Seal the joint between a servo motor's encoder room and its cover against dust and splashes (IP54). The room stays below 100 °C. The cover comes off only for service.

All positions are from the motor axis. The cover is 104 mm across both ways. Each side has a flat 51 mm wide, and the sides meet in hollow corners at 36, 36 mm. Its wall is 3 mm thick. The room's end face opposite is 0.4 mm smaller all round, with a wall of 4.1 mm. Only at the signal connector's pad, some 40 mm long on the +x side, does it reach out to x 55 mm.

Four M4 screws sit at x ±20, y ±45.5 mm. Round each, the face widens inward to x 14 and y 39.5 mm. A 7 mm land on the cover surrounds each screw and bears on the face, which holds the joint open by 1.2 mm. Four pilots on the cover enter the room, with their outer faces 47.1 mm from the axis.

Quantity: 10,000 a year.

The lands fix the gap at 1.2 mm, so the thickness sets the squeeze. A 1.5 mm sheet is pressed by 0.3 mm, or 20%, however hard the screws are tightened.

The joint is flat and below 100 °C, so plain NBR sheet, cut on a steel-rule die, is enough. It needs no mould.

The outside stays 0.4 mm within the cover's edge and ends level with the room's, save at the connector's pad, which stands 3.4 mm farther out. On the flats the band runs from 47.8 to 51.6 mm off the axis. That backs 2.6 mm of the cover's narrower wall and clears the pilots by 0.7 mm. Round the screws it follows the widened face.

Four 7.5 mm holes let the lands through with 0.25 mm all round. The narrowest rubber beside a hole is just over 2 mm, and it closes the joint on both sides of the screw. The lands also centre the gasket as the cover goes on.

The part in build123d (millimetres):

```python
"""Cover gasket."""

from build123d import *

CAST_R = 1.5
NECK, NECK_FLAT, NECK_HOLLOW, NECK_R = 104, 51, 36, 4
NECK_WALL = 4.5
COVER_BOSS_D = 12
COVER_BOSS_TIE = 8
COVER_SCREWS = (40, 91)
GASKET_T = 1.5
LAND_D = 7


def fourfold(*points):
    """The points, and their copies a quarter, a half and three quarters of a turn on."""
    return [(x * c - y * s, x * s + y * c, *rest) for c, s in ((1, 0), (0, 1), (-1, 0), (0, -1)) for x, y, *rest in points]


def corners(w, h):
    return [(-w / 2, -h / 2), (w / 2, -h / 2), (w / 2, h / 2), (-w / 2, h / 2)]


COVER_HOLES = corners(*COVER_SCREWS)


def level(z):
    return Plane.XY.offset(z)


def outline(points, plane=Plane.XY):
    """A polygon; a third number rounds that corner."""
    if sum(a[0] * b[1] - a[1] * b[0] for a, b in zip(points, points[1:] + points[:1])) < 0:
        points = points[::-1]
    with BuildSketch(plane) as sketch:
        Polygon(*[p[:2] for p in points], align=None)
        for x, y, radius in (p for p in points if len(p) == 3):
            fillet(sketch.vertices().sort_by_distance((x, y, 0))[0], radius)
    return sketch.sketch


def circles(d, places, plane=Plane.XY):
    with BuildSketch(plane) as sketch:
        with Locations(*places):
            Circle(d / 2)
    return sketch.sketch


def neck_corners(inset):
    """Half width, half flat and hollow corner of the encoder neck, so far inside its skin."""
    run, rise = NECK_HOLLOW - NECK_FLAT / 2, NECK / 2 - NECK_HOLLOW
    slope = (run**2 + rise**2) ** 0.5
    return NECK / 2 - inset, NECK_FLAT / 2 - inset * (slope - run) / rise, NECK_HOLLOW - inset * slope / (run + rise)


def neck_outline(z=0, inset=0):
    a, b, c = neck_corners(inset)
    return outline(fourfold((a, b, NECK_R), (c, c, 2), (b, a, NECK_R)), level(z))


def neck_room(z, inset):
    """The room inside the neck's wall, less the bosses of the cover screws."""
    with BuildSketch(level(z)) as sketch:
        add(neck_outline(0, inset))
        with Locations(*corners(*(pitch + COVER_BOSS_TIE for pitch in COVER_SCREWS))):
            RectangleRounded(COVER_BOSS_D + COVER_BOSS_TIE, COVER_BOSS_D + COVER_BOSS_TIE, COVER_BOSS_D / 2 - 2, mode=Mode.SUBTRACT)
        sharp = [v for v in sketch.vertices() if all(e.geom_type == GeomType.LINE for e in sketch.edges() if e.distance_to(v) < 1e-6)]
        fillet(sharp, CAST_R)
    return sketch.sketch


with BuildPart() as part:
    with BuildSketch():
        add(neck_outline(0, 0.4))
        add(neck_room(0, NECK_WALL - 0.3), mode=Mode.SUBTRACT)
        add(circles(LAND_D + 0.5, COVER_HOLES), mode=Mode.SUBTRACT)
    extrude(amount=GASKET_T)

result = part.part
```
